At the front of a crawler's lift, this piece carries a 0.86 kg plug-on camera and a 0.5 kg lamp, in sewage and down to 10 m of water; 300 a year. From the arm's front pivot (y forward, z up) it hangs on 5 mm pins held by M3 screws on both sides: at y = 0, z = 0 between the arm's cheeks, and at y = 6, z = -17 between two guide links that keep it level, each pair 38 mm apart. The camera enters from the front at z = -29 with a 26 x 10 mm spigot, keyed at the top and locked by an M5 screw, then a 20 x 4 mm sealed nose, and meets a 12.5 x 8 mm contact insert. The lamp sits on top at y = 8 with two M3 screws 20 mm apart, a 10 x 1 mm O-ring and an 8 x 6 mm contact, and the cable comes in through a cover at the back with six M2.5 screws at x = ±12, z = 5.5, -14 and -33. A wear bar above that cover takes one more M2.5 screw, at x = 0, z = 13.

Camera, lamp and cable meet in one small dry room, so I mill the block from a single piece of 6061 bar, with no joints beyond the three sealed openings.

It is 37 mm wide, which leaves 0.5 mm to each cheek, and its lower end is rounded about the camera's axis. The depth adds up from the front: 18 mm for spigot, nose and contact insert, a 1 mm shoulder on which the insert stands, and a 6.5 mm wiring pocket, 25.5 mm in all. The upper part of the pocket goes 19 mm deep, to reach the lamp's contact.

The stepped socket has lead-ins, to keep the O-ring from being cut on the way in. The one at the 20 mm bore is at 30° to the axis, 0.6 mm a side and so 1.04 mm long: at 45° it would be only 0.6 mm long, which is too steep and can still nick the ring. The key's slot is open to the front and lines up the contacts before they meet. The pivot pins stand in 1 mm deep pilots, which take the side load off their M3 screws.

CAD program (build123d, mm):

```python
"""Head block."""

from build123d import *

SLIP = 0.05
GLUE_GAP = 0.1
PITCH = {1.6: 0.35, 2: 0.4, 2.5: 0.45, 3: 0.5, 4: 0.7, 5: 0.8}
GLAND = {1: (1.4, 0.75), 1.5: (2, 1.15)}  # O-ring cord: width and depth of its groove
KEY = 3
KEY_SLOT = 2.3
LUG_D = 2.5
LINK_DY, LINK_DZ = 6, -17
TOWER_X = 18.5
PIN_D = 5
PIN_PILOT = 1
HEAD_REAR, HEAD_FRONT, HEAD_TOP, CAMERA_DROP = -7.5, 18, 16, 29
INLET_Z = -15
HEAD_ROOM = 6.5
HEAD_SCREWS = [(s * 12, z) for s in (1, -1) for z in (5.5, -14, -33)]
BAR_Z = 13
LAMP_Y = 8
LAMP_PITCH = 20
LAMP_SOCKET_D, LAMP_SOCKET_L, LAMP_SEAL_D = 8, 6, 12
SPIGOT_D = 26
SPIGOT_L = 10
SHROUD_D = 20
SHROUD_L = 4
CAMERA_SOCKET_L = 8
LOCK_D = 5
LOCK_AT = 5
SLIP_RING_D = 12.5
SLIP_RING_STOP = 10.5
SLIP_RING_SEAT = SLIP_RING_D + GLUE_GAP
DOWN = (Align.CENTER, Align.CENTER, Align.MAX)
X, Y, Z = Vector(1, 0, 0), Vector(0, 1, 0), Vector(0, 0, 1)


def frame(origin, z_dir, x_dir=None):
    return Plane(origin, x_dir=x_dir, z_dir=z_dir).location


def drilled(places, d, depth):
    with Locations(*places):
        Cylinder(d / 2, depth, align=DOWN, mode=Mode.SUBTRACT)


def tapped(places, d, depth):
    """A blind thread, with the tap drill two pitches deeper."""
    drilled(places, d, depth)
    drilled(places, d - PITCH[d], depth + 2 * PITCH[d])


def outline(*corners, on=Plane.XY):
    """A face through corners (u, v); (u, v, c) is chamfered by c, and ("arc", u, v) lies on an arc between its neighbours."""
    points = []
    for k, corner in enumerate(corners):
        if len(corner) == 3 and corner[0] != "arc":
            here = Vector(*corner[:2])
            points += [here + (Vector(*other[:2]) - here).normalized() * corner[2] for other in (corners[k - 1], corners[(k + 1) % len(corners)])]
        else:
            points.append(corner if corner[0] == "arc" else Vector(*corner))
    edges = []
    for a, b, c in zip(points, points[1:] + points[:1], points[2:] + points[:2]):
        if isinstance(a, Vector):
            edges.append(Edge.make_line(a, b) if isinstance(b, Vector) else Edge.make_three_point_arc(a, b[1:], c))
    face = Face(Wire(edges))
    return on * (face if face.normal_at().Z > 0 else -face)


def key_slot(mouth, bore, depth):
    """The slot on the -x side of a socket's bore that its plug's key slides into."""
    extrude(rounded(-bore / 2 - KEY_SLOT, 0, -(KEY + SLIP) / 2, (KEY + SLIP) / 2, 1.3, Plane(mouth)), -depth, mode=Mode.SUBTRACT)


def rounded(x0, x1, y0, y1, r, on=Plane.XY):
    with BuildSketch() as plan:
        with Locations(((x0 + x1) / 2, (y0 + y1) / 2)):
            RectangleRounded(x1 - x0, y1 - y0, r)
    return on * plan.face()


HEAD_SEATS = [frame((s * TOWER_X, y, z), X * s) for y, z in ((0, 0), (LINK_DY, LINK_DZ)) for s in (1, -1)]


def pivot_seats(places):
    drilled(places, PIN_D, PIN_PILOT)
    tapped(places, 3, 5.2)


def head_outline(half, top):
    return outline((half, top), (-half, top), (-half, -CAMERA_DROP), ("arc", 0, -CAMERA_DROP - half), (half, -CAMERA_DROP))


def head_room(low=-CAMERA_DROP - 8):
    return rounded(-8, 8, low, 1, 4.5)


HEAD_BACK = frame((0, HEAD_REAR, 0), -Y, X)
MOUTH = frame((0, HEAD_FRONT, -CAMERA_DROP), Y, -Z)
LAMP = Pos(0, LAMP_Y, HEAD_TOP)
LOCK_SEAT = frame((0, HEAD_FRONT - LOCK_AT, -CAMERA_DROP - TOWER_X), -Z)
LAMP_SEATS = [LAMP * Pos(s * LAMP_PITCH / 2, 0) for s in (1, -1)]

socket_floor = SPIGOT_L + CAMERA_SOCKET_L
with BuildPart() as head:
    extrude(HEAD_BACK * head_outline(TOWER_X, HEAD_TOP), HEAD_REAR - HEAD_FRONT)
    extrude(HEAD_BACK * head_room(), -HEAD_ROOM, mode=Mode.SUBTRACT)
    extrude(HEAD_BACK * head_room(-11.5), HEAD_REAR - LAMP_Y - 3.5, mode=Mode.SUBTRACT)
    extrude(HEAD_BACK * head_room(INLET_Z - 1), -HEAD_ROOM - 4, mode=Mode.SUBTRACT)  # for the end of the lead's jacket
    # the camera's socket
    for d, top, depth, lead_in, lead_in_l in ((SPIGOT_D, 0, SPIGOT_L, 0.8, 0.8), (SHROUD_D, SPIGOT_L, SHROUD_L + 0.2, 0.6, 1.04)):  # the O-ring's lead-in is at 30 degrees to the axis
        drilled([MOUTH], d, top + depth)
        with Locations(MOUTH * Pos(0, 0, -top)):
            Cone(d / 2, d / 2 + lead_in, lead_in_l, align=DOWN, mode=Mode.SUBTRACT)
    drilled([MOUTH], SLIP_RING_SEAT, socket_floor)
    drilled([MOUTH], SLIP_RING_STOP, socket_floor + 2)
    drilled([MOUTH * Pos(-SLIP_RING_D / 2, 0)], LUG_D, socket_floor)
    key_slot(MOUTH, SPIGOT_D, SPIGOT_L)
    drilled([LOCK_SEAT], LOCK_D, 8)
    pivot_seats(HEAD_SEATS)
    tapped([HEAD_BACK * Pos(*p) for p in [*HEAD_SCREWS, (0, BAR_Z)]], 2.5, 6.5)
    # the auxiliary lamp's seat
    tapped(LAMP_SEATS, 3, 7)
    drilled([LAMP], LAMP_SEAL_D, GLAND[1][1])
    drilled([LAMP], LAMP_SOCKET_D + GLUE_GAP, GLAND[1][1] + LAMP_SOCKET_L)
    drilled([LAMP], LAMP_SOCKET_D - 2, HEAD_TOP)

result = head.part
```
